Please design the side and rear walls of the oil tank under a moulding press. Take the press's vertical axis as x = y = 0, and the top of the tank's floor plate as z = 0. The walls stand on that floor, flush with its edges at x = ±550 and y = 1,550. At y = 850 a flat front plate closes the tank, and a lid lies on top at z = 407.

The lid carries the pump and a shelf frame, about 270 kg in all, shared with the front plate. Inside is hydraulic oil, up to the lid at worst. Two oil level eyes with 10.4 mm necks go through the wall at x = -550, at y = 1,395 and z = 228 and 312. The tank must stay oil-tight for the life of the press. We need 24 a year.

Three separate plates would need two upright corner seams, each a possible leak. I fold the walls from one sheet instead, so the only seams left are those to floor, front and lid. The blank is about 2,490 x 407 mm, which comes out of a 2,500 mm sheet.

S235 welds readily to the rest of the tank. At 3 mm, a full tank presses on the foot of the wall with 0.407 m x 870 kg/m³ x 9.81 = 3.5 kPa. Taken as a strip spanning from floor to lid, the wall sees about 25 MPa, so it needs no ribs. The two bends have a 3 mm inside radius, equal to the sheet, and they also stiffen the walls under the lid's weight.

The two 10.5 mm holes for the level eyes are laser cut in the flat, well away from the bend, so the seals get a flat face.

CAD program (OpenSCAD, mm):

```openscad
// Tank shell.

$fn = 96;
eps = 0.01;

function across(y, x = 0) = [[x, -y], [x, y]];

BASE = 550;  // half the square base; the tank's back and front
REAR = 1550;
TANK_FRONT = 850;
SKID_TOP = 100;
TANK_TOP = 520;
TANK_WALL = 3;
TANK_LID = 10;
LEVEL_HOLES = across(42, 1395);
LEVEL_Z = 270;

TANK_HIGH = TANK_TOP - TANK_LID - SKID_TOP - TANK_WALL;

// Holes into the face whose outward normal is z, at z = 0.
module holes(d, points, depth) {
    for (p = points)
        translate([p[0], p[1], -depth - eps])
            cylinder(d = d, h = depth + 2 * eps);
}

// A rectangle about the y axis with its two back corners rounded.
module round_backed(half, front, back, radius) {
    hull() {
        translate([-half, front])
            square([2 * half, 1]);
        for (x = [-1, 1] * (half - radius))
            translate([x, back - radius])
                circle(r = radius);
    }
}

// Sheet bent round the two sides and the back, open at the front.
module folded(thickness, length, radius) {
    linear_extrude(height = length)
        difference() {
            round_backed(BASE, TANK_FRONT, REAR, radius + thickness);
            round_backed(BASE - thickness, TANK_FRONT - eps, REAR - thickness, radius);
        }
}

difference() {
    folded(TANK_WALL, TANK_HIGH, TANK_WALL);
    translate([TANK_WALL - BASE, 0, LEVEL_Z])
        rotate([90, 0, 90])
            holes(10.5, LEVEL_HOLES, TANK_WALL);
}
```
